When a flooded pool robot is lifted out, its hull must empty through the floor; while it cleans, the pump's suction inside the hull must not draw water in by the same way. This part is the valve on one drain. The drain has two slots, each 14 × 44 mm, centred at x ±8 on the underside of a 3 mm floor. Two 4 mm holes lie at x ±11, y −29 from the drain's centre, and a neighbouring strip begins 22 mm to one side. A full hull puts about 150 mm of water above it. Pool chemicals reach it constantly, and 40,000 are needed a year.

Suction pulls upward and draining water pushes downward, so a plain sheet under the floor works as a valve without a hinge or spring. I mould it in EPDM, 1.5 mm thick.

The sheet is 38 × 61 mm. It overlaps the slots by 4 mm at the sides and 4.5 mm at the free end, and stays 3 mm clear of the neighbouring strip. The bar between the slots supports its middle against suction.

With a full hull, 1.5 kPa on 1,232 mm² gives 1.8 N, ample to fold so thin a strip of rubber open. Two barbed plugs at one end pull through the holes and leave the rest free to swing.

The part in build123d (millimetres):

```python
"""Drain flap. Suction holds it shut; out of the pool the water pushes it open."""

import math
from build123d import *

DRAFT = 0.6
TUB_WALL = 3
DRAIN = (30, 44)
PLUG_D = 4
DRAIN_PLUGS = [(x, -DRAIN[1] / 2 - 7) for x in (-11, 11)]
ADD = Mode.ADD


def tan(degrees):
    return math.tan(math.radians(degrees))


def outline(w, h, r, z=0):
    wire = Wire.make_rect(w, h, Plane.XY.offset(z))
    return wire.fillet_2d(r, wire.vertices()) if r else wire


def grown(size, by):
    w, h, r = size
    return w + 2 * by, h + 2 * by, r + by if r else 0


def block(size, z0, z1, draft=DRAFT):
    """A body of (width, length, corner radius) at z0 that narrows toward z1."""
    return Solid.make_loft([outline(*size, z0), outline(*grown(size, -abs(z1 - z0) * tan(draft)), z1)], ruled=True)


def rounded(points, rounds):
    """A polygon. rounds gives a radius to some of its corners, by their numbers."""
    face = Face(Wire.make_polygon(points))
    for k, radius in (rounds or {}).items():
        face = face.fillet_2d(radius, [face.vertices().sort_by_distance(Vector(points[k]))[0]])
    return face


def pad(size, z0, z1, mode=ADD, draft=DRAFT):
    add(block(size, z0, z1, draft), mode=mode)


def turned(points, mode=ADD, rounds=None):
    """Revolves a section of (radius, z) about Z."""
    add(Solid.revolve(rounded([(r, 0, z) for r, z in points], rounds), 360, Axis.Z), mode=mode)


def plug(wall=TUB_WALL, up=1):
    """Adds a rubber plug that is pulled through a wall."""
    r = PLUG_D / 2
    turned([(x, up * z) for x, z in [(0, 0), (r, 0), (r, wall), (r + 0.6, wall), (r + 0.6, wall + 0.5), (r - 0.8, wall + 3), (0, wall + 3)]])


with BuildPart() as flap:
    with Locations((0, -4)):
        pad((DRAIN[0] + 8, DRAIN[1] + 17, 4), 0, -1.5, draft=0)
    with Locations(*DRAIN_PLUGS):
        plug()

result = flap.part
```
